- Turns a small gearmotor's drive through a right angle and passes it on: 32:9, then 3:1.
- Datum: its fixed steel pin, 2 across; z = 0 is the motor's axis, which crosses the pin's.
- Motor pinion: acetal, 9 teeth, module 0.5, 20 degrees, shift 0.4, tip radius 2.9. Its teeth lie 8.25 to 10.25 from the pin.
- Next gear: acetal, 30 teeth, module 0.6, 25 degrees, shift -0.2, on a parallel axis 12 away, from z = -1.4 to 0.1.
- Supports below: a boss at z = -5.95, and a pad at z = -4.45 under the motor mesh.
- Another gear turns above z = 0.4.
- Room: 9.5 radius.
- 2,700 rpm; 23 mN m when the output is blocked. Greased.
- 40,000 a year.

Both mating gears are acetal, so this one is nylon, PA6, and neither mesh pairs like with like. It is one moulding: 32 crown teeth on a disc, with a 10-tooth pinion above.

A crown tooth fits its pinion differently at each radius, so its flanks are shaped for that and the band is kept short, from 8.15 to 9.15 mm. At the middle of the band a blocked output loads it with 23 / 8.65 = 2.7 N. The tips stop at z = -1.85, which leaves 0.45 mm under the next gear's wheel.

The disc is 18.5 across, inside the room, and its back and hub rest on pad and boss together, so the mesh cannot tip it. The bore is 2.2, free on the pin, and leaves 1.15 mm of wall under the pinion's roots. All teeth draw upward out of one mould half.

The part in FreeCAD (millimetres):

```python
"""Crown gear."""

import FreeCAD as App
import Part
from FreeCAD import Vector
from math import acos, cos, degrees, pi, radians, sin, tan

DRAFT = 0.75  # degrees, on moulded walls
LEAD_IN = 0.3  # chamfer at both ends of the bore
PLAY = 0.2  # running clearance in a moulded bore
PIN_D = 2
GEAR_HUB_D = 4.4
MODULE, PRESSURE_ANGLE, BACKLASH, SHIFT = 0.6, 25, 0.1, 0.2  # the spur mesh with the next gear; the crown teeth take the same backlash
PINION_ADDENDUM, WHEEL_ADDENDUM, TIP_CLEARANCE = 0.7, 0.6, 0.15  # long teeth, which stay in mesh through the play of the bores
MOTOR_TEETH, CROWN_TEETH = 9, 32
PINION_TEETH = 10
CROWN_MODULE = 0.5
CROWN_PRESSURE_ANGLE = 20
MOTOR_PINION_SHIFT = 0.4
MOTOR_PINION_TIP_R = 2.9
CROWN_TIPS = [(8.15, -1.85), (8.65, -1.85), (9.15, -1.9)]  # radius and height of a crown tooth's tip
CROWN_FOOT, CROWN_BACK, CROWN_ROOT, CROWN_TOP = -5.9, -4.4, -MOTOR_PINION_TIP_R - TIP_CLEARANCE, 0.3


def polar(radius, angle):
    return Vector(radius * cos(radians(angle)), radius * sin(radians(angle)), 0)


def bore(d, bottom, top):
    """The room of a bore with a lead-in at both ends."""
    r = d / 2
    lower = Part.makeCone(r + LEAD_IN, r, LEAD_IN, Vector(0, 0, bottom))
    middle = Part.makeCylinder(r, top - bottom - 2 * LEAD_IN, Vector(0, 0, bottom + LEAD_IN))
    upper = Part.makeCone(r, r + LEAD_IN, LEAD_IN, Vector(0, 0, top - LEAD_IN))
    return lower.multiFuse([middle, upper]).removeSplitter()


def drafted_post(d, foot, tip):
    """A round boss or core pin, d across at its tip and wider at its foot."""
    height = abs(tip - foot)
    return Part.makeCone(d / 2 + height * tan(radians(DRAFT)), d / 2, height, Vector(0, 0, foot), Vector(0, 0, tip - foot))


def tooth_angle(teeth, shift, roll, angle):
    """Half the angle that an involute tooth fills where its pressure angle is roll, in radians, without backlash."""
    alpha = radians(angle)
    return (pi / 2 + 2 * shift * tan(alpha)) / teeth + tan(alpha) - alpha - tan(roll) + roll


def gear_outline(teeth, shift, gap_on_x=False, tip=None, root=None, module=MODULE, angle=PRESSURE_ANGLE):
    """Involute flanks, radial below the base circle, with a full round at the root; a pinion has a shift above 0."""
    pitch, step = module * teeth / 2, 360 / teeth
    base = pitch * cos(radians(angle))
    addendum, mate = (PINION_ADDENDUM, WHEEL_ADDENDUM) if shift > 0 else (WHEEL_ADDENDUM, PINION_ADDENDUM)
    tip, root = tip or pitch + addendum, root or pitch - mate - TIP_CLEARANCE

    def roll(radius):
        return acos(min(base / radius, 1))

    def half(radius):
        return degrees(tooth_angle(teeth, shift, roll(radius), angle) - BACKLASH / 4 / pitch)

    foot = root
    for _ in range(8):  # where the root's round runs into the flank
        gap = radians(step / 2 - half(foot))
        foot = root * cos(roll(foot) + gap) / (cos(roll(foot)) - sin(gap))
    start = max(base, foot)
    middle = (start + tip) / 2
    tooth = []
    if start > foot:
        tooth.append(Part.LineSegment(polar(foot, -half(foot)), polar(start, -half(start))))
    tooth.append(Part.Arc(*[polar(r, -half(r)) for r in (start, middle, tip)]))
    tooth.append(Part.LineSegment(polar(tip, -half(tip)), polar(tip, half(tip))))
    tooth.append(Part.Arc(*[polar(r, half(r)) for r in (tip, middle, start)]))
    if start > foot:
        tooth.append(Part.LineSegment(polar(start, half(start)), polar(foot, half(foot))))
    tooth.append(Part.Arc(polar(foot, half(foot)), polar(root, step / 2), polar(foot, step - half(foot))))
    return Part.Face(Part.Wire([
        curve.toShape().rotated(Vector(0, 0, 0), Vector(0, 0, 1), (k + gap_on_x / 2) * step)
        for k in range(teeth) for curve in tooth
    ]))


def gear_disc(teeth, shift, bottom, top, **form):
    outline = gear_outline(teeth, shift, **form).translated(Vector(0, 0, bottom))
    return outline.extrude(Vector(0, 0, top - bottom))


def crown_tooth_section(radius, tip):
    """At each radius a crown tooth is the rack that rolls with the motor pinion there."""
    rolling = radius * MOTOR_TEETH / CROWN_TEETH
    roll = acos(CROWN_MODULE * MOTOR_TEETH / 2 * cos(radians(CROWN_PRESSURE_ANGLE)) / rolling)
    half = pi * radius / CROWN_TEETH - rolling * tooth_angle(MOTOR_TEETH, MOTOR_PINION_SHIFT, roll, CROWN_PRESSURE_ANGLE) - BACKLASH / 4
    side = [(half - (z + rolling) * tan(roll), z) for z in (CROWN_ROOT, tip)]
    points = [Vector(radius, y, z) for y, z in side + [(-y, z) for y, z in side[::-1]]]
    return Part.makePolygon(points + points[:1])


tooth = Part.makeLoft([crown_tooth_section(*tip) for tip in CROWN_TIPS], True, True)
teeth = [tooth.rotated(Vector(0, 0, 0), Vector(0, 0, 1), (k + 0.5) * 360 / CROWN_TEETH) for k in range(CROWN_TEETH)]

gear = drafted_post(2 * (CROWN_TIPS[-1][0] + 0.1), CROWN_BACK, CROWN_ROOT)
gear = gear.multiFuse(teeth)
gear = gear.multiFuse([
    drafted_post(GEAR_HUB_D, CROWN_BACK, CROWN_FOOT),
    gear_disc(PINION_TEETH, SHIFT, CROWN_ROOT, CROWN_TOP, gap_on_x=True),
]).removeSplitter()
gear = gear.cut(bore(PIN_D + PLAY, CROWN_FOOT, CROWN_TOP))

result = gear
Part.show(result)
```
